Each wheel of a 3 kg rover needs a rim for a bought hollow rubber tyre, whose beads are 2.5 mm wide, have their outer faces 52 mm apart and a free bore of 78.2 mm. Taking the tyre's middle plane as zero and outward as positive, a 6.35 mm shaft passes through the wheel from -4 to +10 mm, where an M4 washer and nut hold it; on the rear wheels a 2 mm cross pin, 12 mm long with its centre at -3 mm, brings up to 0.45 N m, while the front wheels run free on their shafts. One wheel bears about 7.4 N at rest, in soil and grit, and twelve rims are needed a year.

I make one rim serve front and rear, and print it in ABS on its outer face, with supports. The bead seat is 80 mm across, so the tyre is stretched on by about 2 percent. A low ridge inside each bead and a flange outside it keep the tyre from walking off.

The barrel is 1.8 mm thick. Six spokes, 6 mm thick, join it to a 17 mm hub. The hub's outer part is bored to 12.5 mm, which sinks the nut and leaves room for a socket.

A slot across the hub's inner face takes the drive pin. At 0.45 N m each end of the pin presses with about 49 N on a 2.7 mm length of the slot's wall. The pin is round and the wall flat, so they meet along a line, and the pin beds in until the plastic carries it: at 40 MPa, about where solid ABS yields, that takes a strip 0.45 mm wide and a dent about 0.03 mm deep, which the slot can spare. The front wheels leave the slot empty. The bore has 0.2 mm of play on the shaft so that those wheels turn freely.

CAD program (CadQuery, mm):

```python
"""Rim. Z points outward. A slot in the hub takes the rear shafts' drive pin."""

import cadquery as cq

PLAY = 0.2  # of the bore on the shaft, and of the slot's width on the drive pin
RIM_R, RIM_WIDE, RIM_WALL, BEAD_IN, BEAD_OUT, SPOKES = 40, 57, 1.8, 22, 26, 6
HUB_IN, HUB_OUT = -4, 10  # faces of the wheel's hub, from the tyre's middle
SHAFT_D = 6.35
DRIVE_PIN_D = 2

half, inside = RIM_WIDE / 2, RIM_R - RIM_WALL
seat = [
    (RIM_R, BEAD_IN - 3),
    (RIM_R + 1.5, BEAD_IN - 1.5),
    (RIM_R + 1.5, BEAD_IN),
    (RIM_R, BEAD_IN + 1.5),
    (RIM_R, BEAD_OUT),
    (RIM_R + 2.2, BEAD_OUT),
    (RIM_R + 2.2, half),
    (inside, half),
]

part = (
    cq.Workplane("XZ")
    .polyline([(r, -z) for r, z in seat[::-1]] + seat)
    .close()
    .revolve(360, (0, 0, 0), (0, 1, 0))
)

hub = cq.Workplane("XY", origin=(0, 0, HUB_IN)).circle(17 / 2).extrude(half - HUB_IN)
part = part.union(hub)

spoke = (
    cq.Workplane("XZ")
    .polyline([(7, half), (7, HUB_OUT), (inside + 0.5, half - 7), (inside + 0.5, half)])
    .close()
    .extrude(3, both=True)
)
for n in range(SPOKES):
    part = part.union(spoke.rotate((0, 0, 0), (0, 0, 1), 360 * n / SPOKES))

part = (
    part.faces(">Z")
    .workplane(origin=(0, 0, half))
    .pushPoints([(0, 0)])
    .cboreHole(SHAFT_D + PLAY, 12.5, half - HUB_OUT)
)

slot = cq.Workplane("XY", origin=(0, 0, HUB_IN)).box(
    2 * 6.3, DRIVE_PIN_D + PLAY, DRIVE_PIN_D + PLAY / 2, centered=(True, True, False)
)
result = part.cut(slot)
```
